- Bearing between a fixed plastic axle stub and a turning acetal wheel on a pool robot.
- Datum: the hull face at the root of the stub; outward is positive.
- Stub: 24 mm across at the root, 29.3 long, tapering 0.55° a side, with two opposite keys 1.2 proud and 3 wide at the root, their flanks tapering alike; the keys stop at 28.3.
- Wheel hub: from 2 to 29, bore 30.3 with the same taper, inner end face 36.3 across.
- A retaining disc, 40 mm across, closes the stub at 29.3; its two lugs, 2.2 wide, reach 0.8 into the bush's keyways.
- Radial load up to 200 N, 22 rpm, always wet, with sand about.
- It should wear before the stub or the wheel does.
- 80,000 a year.

The bush is the wear part, so it wants a material that slides on acetal in water, swells very little and is cheap. HDPE does. The load is light: 200 N over 30 x 27 mm is 0.25 MPa, at 0.035 m/s.

Two keyways take the stub's keys, so all sliding happens on the outside and the stub isn't worn. The sleeve is 2.9 mm thick at its inner end, and 1.7 mm remains behind the keyways.

The outside follows the hub's taper and leaves about 0.27 mm of play on the diameter, enough for fine sand to wash through. The taper also releases the moulding.

A 38 mm flange, 1.8 mm thick, covers the whole end face of the hub and keeps it off the hull. It leaves 0.2 mm there, and with the 0.3 mm at the disc the wheel floats 0.5 mm endways. The bush is as long as the stub, so the disc also traps it.

The part in build123d (millimetres):

```python
"""Wheel bush. Keyed to the hull's stub; the wheel runs on it."""

import math
from build123d import *

BUSH_D = 30
BUSH_FLANGE = 1.8
STUB_D, STUB_L, STUB_KEY = 24, 29.3, 3  # hollow axle stubs of the hull


def lean(height, draft):
    return abs(height) * math.tan(math.radians(draft))


def frame(x0, x1, y0, y1, z, r=0):
    """A level rectangle with corners of radius r."""
    x0, x1 = sorted((x0, x1))
    face = Face(Wire.make_polygon([(x0, y0, z), (x1, y0, z), (x1, y1, z), (x0, y1, z)]))
    return (face.fillet_2d(r, face.vertices()) if r else face).outer_wire()


def pad(x0, x1, y0, y1, z0, z1, r=0, draft=0.7):
    """A rib, pad or pocket, of the given outline at z0, that narrows toward z1."""
    e, (x0, x1), (y0, y1) = lean(z1 - z0, draft), sorted((x0, x1)), sorted((y0, y1))
    return Solid.make_loft([frame(x0, x1, y0, y1, z0, r), frame(x0 + e, x1 - e, y0 + e, y1 - e, z1, r and r - e)], ruled=True)


def outline(points):
    """A closed outline in XY. A point is (x, y); [x, y] between two points lies on an arc that joins them."""
    edges, start, through = [], points[0], None
    for p in [*points[1:], points[0]]:
        if isinstance(p, list):
            through = p
            continue
        edges.append(Edge.make_three_point_arc(start, tuple(through), p) if through else Edge.make_line(start, p))
        start, through = p, None
    return Wire(edges)


def turned(points, angle=360):
    """A profile (r, z), turned about Z."""
    return Solid.revolve(Plane.XZ.location * Face(outline(points)), angle, Axis.Z)


def cut(*tools):
    add(list(tools), mode=Mode.SUBTRACT, clean=False)


def join(*solids):
    add(list(solids), clean=False)


r, stub = BUSH_D / 2 + lean(2, 0.55), STUB_D / 2 + 0.1
with BuildPart() as bush:
    join(turned([(stub + 0.4, 0), (r + 4, 0), (r + 4, BUSH_FLANGE), (r, BUSH_FLANGE), (r - lean(STUB_L - BUSH_FLANGE, 0.55), STUB_L - 0.5), (r - 0.8, STUB_L), (stub - lean(STUB_L, 0.55), STUB_L), (stub, 0.5)]))
    cut(pad(-stub - 1.2, stub + 1.2, -STUB_KEY / 2 - 0.1, STUB_KEY / 2 + 0.1, -0.5, STUB_L + 1, draft=0.55))

result = bush.part
```
